Wash water must be kept out of two identical flat joints on a food gripper, right at their outer edge. 6,000 seals a year.

- The seat surrounds a round raised face, 61 mm in diameter. Outside it is a land 1 mm lower, running out to 66 mm.
- Next to the raised face the land has a groove: 1.4 mm wide at its mouth, its floor 2.5 mm below the raised face, its outer wall leaning 8° inward toward the floor.
- A flat rigid face closes onto the raised face, drawn down by four M6 screws. The seal must still touch with sizes 0.4 mm off.
- It must stay in place by itself when the joint is open, without adhesive.
- Hot high-pressure cleaning, food contact, and easy to see if lost.

A thin flat gasket on the 1 mm land would have little height to give when sizes vary. I put a leg down the groove, so the section under the crown is about 3.1 mm tall. The crown stands about 0.6 mm proud, a squeeze of 19%, and the raised face stops the joint there. From the crown the top slopes out to the rim, which stands slightly proud and closes the outer edge.

The material is blue silicone, 50 Shore A, compression moulded. The mould parts at the underside of the rim, away from the crown and leg.

To hold itself, the ring is moulded 0.35 mm small in radius and stretched round the raised face. That pushes 24 small tapered nibs on the leg's outside into the groove's wall. They wedge the leg whatever the scatter of its diameter, yet leave room between them for the silicone to move.

The part in CadQuery (millimetres):

```python
"""Rim seal. Drawn free, with the raised face at z = 0: its bore is tight on that face's side, which pushes the nibs into the groove's wall, and its crown stands proud by its squeeze."""

import cadquery as cq

LEAD_IN = 0.4
SEAL_R = 30.5  # the raised face that the seal is stretched round
SEAL_SEAT = 1  # from that face down to the land under the seal
GROOVE_DEPTH = 2.5
GROOVE_W = 1.4
SEAL_CROWN, SEAL_EDGE, SEAL_RIM_R = 0.65, 0.15, 32.7  # free: proud of the face over the leg and at the rim, and the rim's radius before it is stretched
SEAL_STRETCH, SEAL_LEG_W = 0.35, 1.1
NIB_COUNT, NIB_D, NIB_TIP_D, NIB_L = 24, 1.6, 0.9, 1.1  # wedge the leg in its groove, whatever the scatter of its diameter
EDGE_R = 0.5

bore = SEAL_R - SEAL_STRETCH
leg = bore + SEAL_LEG_W
foot, crown = [(bore, -GROOVE_DEPTH), (leg, -GROOVE_DEPTH)], [(SEAL_RIM_R, SEAL_EDGE), (leg - EDGE_R, SEAL_CROWN), (bore, -SEAL_EDGE)]
section = (
    cq.Sketch()
    .polygon([*foot, (leg, -SEAL_SEAT), (SEAL_RIM_R, -SEAL_SEAT), *crown, foot[0]])
    .vertices(cq.selectors.BoxSelector((0, -SEAL_SEAT / 2, -1), (SEAL_RIM_R + 1, SEAL_CROWN + 1, 1)))
    .fillet(EDGE_R)
    .reset()
    .vertices("<Y")
    .fillet(LEAD_IN)
    .reset()
)
seal = cq.Workplane("XZ").placeSketch(section).revolve(360, (0, 0, 0), (0, 1, 0))

nib = cq.Solid.makeCone(NIB_D / 2, NIB_TIP_D / 2, NIB_L, dir=cq.Vector(0, 0, -1))
nibs = (
    cq.Workplane("XY", origin=(0, 0, -SEAL_SEAT))
    .polarArray(SEAL_R + GROOVE_W - NIB_D / 2, 0, 360, NIB_COUNT)
    .eachpoint(lambda loc: nib.moved(loc))
)

result = seal.union(nibs)
```
